A small quadcopter stands on pieces like this under its motors. With the datum on the floor under the motor axis, x outward along the arm and z up, the arm's end is a plate from z 10 to 15 with corners at (−11.5, 4.5), (−7, 9.6), (0.2, 9.1), (9.1, 12), (11, 10.3), (8.9, 4.2), (9.2, −2.9), (16.9, −11), (15.3, −13.4), (0, −9.4), (−7.4, −11.3), (−11.8, −7.2) and (−12, −4.5). The arm, 9 mm wide, runs on inward from there. All corners are rounded to 1.3 mm, the inner ones too. Four M3 screws, heads 5.7 mm across and 1.65 mm high, come from below on a 16 mm circle, at 45° to the arm, and hold this part too; they are set with a removable thread locker. A hard landing brings up to 290 N, at which the arm itself bends. Outdoor use; 4,000 a year.

The piece softens landings and guards the arm's edge. TPU does both, and at 4,000 a year it is moulded.

A tray takes the arm's end: 2 mm of sole under it and a rim up to the arm's top face, 1.7 mm thick at the sole and 1.6 mm at the top, with 0.05 mm of play that the draft widens to 0.11 mm. The rim is open on the inner side, where the arm leaves. A sharp corner near (−12, −4.75) would run up to 0.3 mm into the rounded inner corner of the arm, so the rim is bevelled there by 1 mm, which leaves the same 0.05 mm of play. The four motor screws clamp the sole, so no other fastening is needed. TPU creeps under their heads, so it is the thread locker that keeps them from working loose.

Below the tray a peg stands on the floor. It tapers from 18 mm square to 10 mm, so it draws from the mould and grows stiffer as it is pressed. Four tapered recesses run up it to the screw heads, which end more than 6 mm above the ground and can be reached with a key. They leave a cross of about 80 mm² on the floor, so 290 N presses with 3.6 MPa. A core from above, 7.4 mm wide at the top, keeps the middle from becoming a thick lump.

The part in CadQuery (millimetres):

```python
"""Foot B."""

import math
import cadquery as cq

BOTTOM_T = 2
ARM_T = 5
Z_BOTTOM = 8
Z_ARM = Z_BOTTOM + BOTTOM_T
Z_MOTOR = Z_ARM + ARM_T
M3_HOLE = 3.2
ARM_HEAD = [(-11.5, -4.5), (-7, -9.6), (0.2, -9.1), (9.1, -12), (11, -10.3), (8.9, -4.2), (9.2, 2.9), (16.9, 11), (15.3, 13.4), (0, 9.4), (-7.4, 11.3),
            (-11.8, 7.2), (-12, 4.5)]  # along and across an arm of the other hand, about the rotor axis; the foot is mirrored at the end
MOTOR_PCD = 16
FOOT_WALL, FOOT_BEVEL, PEG_TOP, PEG_SOLE, PEG_CORE = 1.8, 0.8, 18, 10, 7.4


def turned(points, angle):
    c, s = math.cos(math.radians(angle)), math.sin(math.radians(angle))
    return [(u * c - v * s, u * s + v * c) for u, v in points]


def inset(points, by):
    """The polygon with every side moved inward."""
    if sum(a[0] * b[1] - a[1] * b[0] for a, b in zip(points, points[1:] + points[:1])) < 0:
        by = -by
    out = []
    for a, b, c in zip(points[-1:] + points[:-1], points, points[1:] + points[:1]):
        n, m = (cq.Vector(p[1] - q[1], q[0] - p[0], 0).normalized() for p, q in ((a, b), (b, c)))
        corner = cq.Vector(b[0], b[1], 0) + (n + m) * (by / (1 + n.dot(m)))
        out.append((corner.x, corner.y))
    return out


def lofted(*sections):
    """A faceted solid through (height, polygon) sections."""
    wires = [cq.Wire.makePolygon([cq.Vector(x, y, z) for x, y in points], close=True) for z, points in sections]
    return cq.Workplane(obj=cq.Solid.makeLoft(wires, True))


def chamfered_square(size, chamfer):
    h = size / 2
    return [p for k in range(4) for p in turned([(h, chamfer - h), (h, h - chamfer)], 90 * k)]


def draft(depth, degrees=0.7):
    return depth * math.tan(math.radians(degrees))


MOTOR_SCREWS = [turned([(MOTOR_PCD / 2, 0)], 45 + 90 * k)[0] for k in range(4)]

rim, waist = inset(ARM_HEAD, -FOOT_WALL), Z_BOTTOM + FOOT_BEVEL
neck = [(-20, -4.75), (-10.5, -4.75), (-10.5, 7.25), (-13, 4.75), (-20, 4.75)]  # its slant bevels the rim's corner, clear of the arm's inner rounding

peg = lofted((0, chamfered_square(PEG_SOLE, 1)), (Z_BOTTOM, chamfered_square(PEG_TOP, 2)))
for x, y in MOTOR_SCREWS:
    peg = peg.cut(cq.Workplane(obj=cq.Solid.makeCone(3.4, 3.1, Z_BOTTOM, pnt=cq.Vector(x, y, 0))))

# cored from above, on the motor axis
core = cq.Workplane(obj=cq.Solid.makeCone(PEG_CORE / 2 - 1.2, PEG_CORE / 2, Z_ARM - 3, pnt=cq.Vector(0, 0, 3)))
screw_holes = cq.Workplane("XY", origin=(0, 0, Z_BOTTOM)).pushPoints(MOTOR_SCREWS).circle(M3_HOLE / 2).extrude(BOTTOM_T)

foot = (
    lofted((Z_BOTTOM, inset(rim, FOOT_BEVEL)), (waist, rim), (Z_MOTOR, inset(rim, draft(Z_MOTOR - waist))))
    .cut(lofted((Z_ARM, inset(ARM_HEAD, -0.05)), (Z_MOTOR, inset(ARM_HEAD, -0.05 - draft(ARM_T)))))
    .cut(lofted((Z_ARM, neck), (Z_MOTOR, inset(neck, -draft(ARM_T)))))
    .union(peg)
    .cut(core)
    .cut(screw_holes)
)

result = foot.mirror("XZ")
```
